- A removable fire barrier between two lithium packs in a metal box.
- Datum: the box's floor and its centreline, y = 0.
- The gap between packs is 5 mm. Side walls stand at y ±87 up to 158.5 mm. Above them the lid's skirts stand at y ±90, and its underside lies at 222 mm.
- Ledges with their tops at 54.5 mm project from the walls. Slots in them, 2.5 mm wide, admit the barrier and end in a half round at y ±80. Their uprights stand at y ±85.5 up to 69 mm.
- Bolt heads, 14 mm wide and 4.4 mm high, may stand on the floor at y ±55. A 2.6 mm data lead crosses at y 59 or −59, 8.5 mm up.
- Foam strips 12 mm wide, centred on y ±72, hang from the lid down to 214 mm.
- It must not conduct or melt. Twelve a year.

Metal sheet could short a damaged pack, and a thermoplastic would melt away. Phenolic laminate insulates and chars in place. At 2 mm it leaves 1.5 mm to each pack. How long it holds back a burning pack is to be tested.

The outline is routed from flat sheet. It stands on the floor, 221 mm high, and ends 1 mm below the lid. Up to 60 mm it is 158 mm wide, to drop into the ledges' slots with 0.5 mm at each side before its square edges meet their round ends. Above that it widens to 170 mm, to shut off as much of the width as the uprights allow. A 2 mm gap to each wall remains, and above the walls 5 mm to each of the lid's skirts.

Two notches at the foot, 22 × 13 mm, clear the bolt heads and the data lead. Two at the top, 14.5 × 8 mm, let the foam run through in one piece. The shape is symmetrical, so it fits either way round. Corners have a 2.5 mm radius, which a 5 mm cutter leaves.

The part in CadQuery (millimetres):

```python
"""Box partition. A fire wall between two packs, which drops into the cradles' slots; x is across the box, y is up from its floor."""

import cadquery as cq

SIDES = (-1, 1)
PACK_SIZE = (91, 168, 160)
PACK_CHAMFER = 2
PACK_Z = 58
LID_PAD = (376, 12, 8)
LID_PAD_Y = 72
LID_SQUEEZE = 2.5
BOX_T = 1.5
BOX_W = 177
BOX_H = PACK_Z + PACK_SIZE[2] + LID_PAD[2] - LID_SQUEEZE
BOX_WALL_Y = BOX_W / 2 - BOX_T
BOX_BOLT_Y = (-55, 55)
CRADLE_LEG = 16
CRADLE_SLOT = 9
PARTITION_T, PARTITION_PLAY, PARTITION_NOTCH, PARTITION_R = 2, 0.5, (22, 13), 2.5

height, shoulder = BOX_H - BOX_T - 2 * PARTITION_PLAY, PACK_Z + PACK_CHAMFER
wall = (
    cq.Workplane("XY")
    .box(
        2 * (BOX_WALL_Y - CRADLE_LEG + CRADLE_SLOT - 2 * PARTITION_PLAY),
        height,
        PARTITION_T,
        centered=(True, False, False),
    )
    .union(
        cq.Workplane("XY", origin=(0, shoulder, 0)).box(
            2 * (BOX_WALL_Y - BOX_T - PARTITION_PLAY),
            height - shoulder,
            PARTITION_T,
            centered=(True, False, False),
        )
    )
    .pushPoints([(y, 0) for y in BOX_BOLT_Y])
    .rect(PARTITION_NOTCH[0], 2 * PARTITION_NOTCH[1])
    .cutBlind(PARTITION_T)
    .pushPoints([(s * LID_PAD_Y, height) for s in SIDES])
    .rect(LID_PAD[1] + PARTITION_R, 2 * LID_PAD[2])
    .cutBlind(PARTITION_T)
    .edges("|Z")
    .fillet(PARTITION_R)
)

result = wall
```
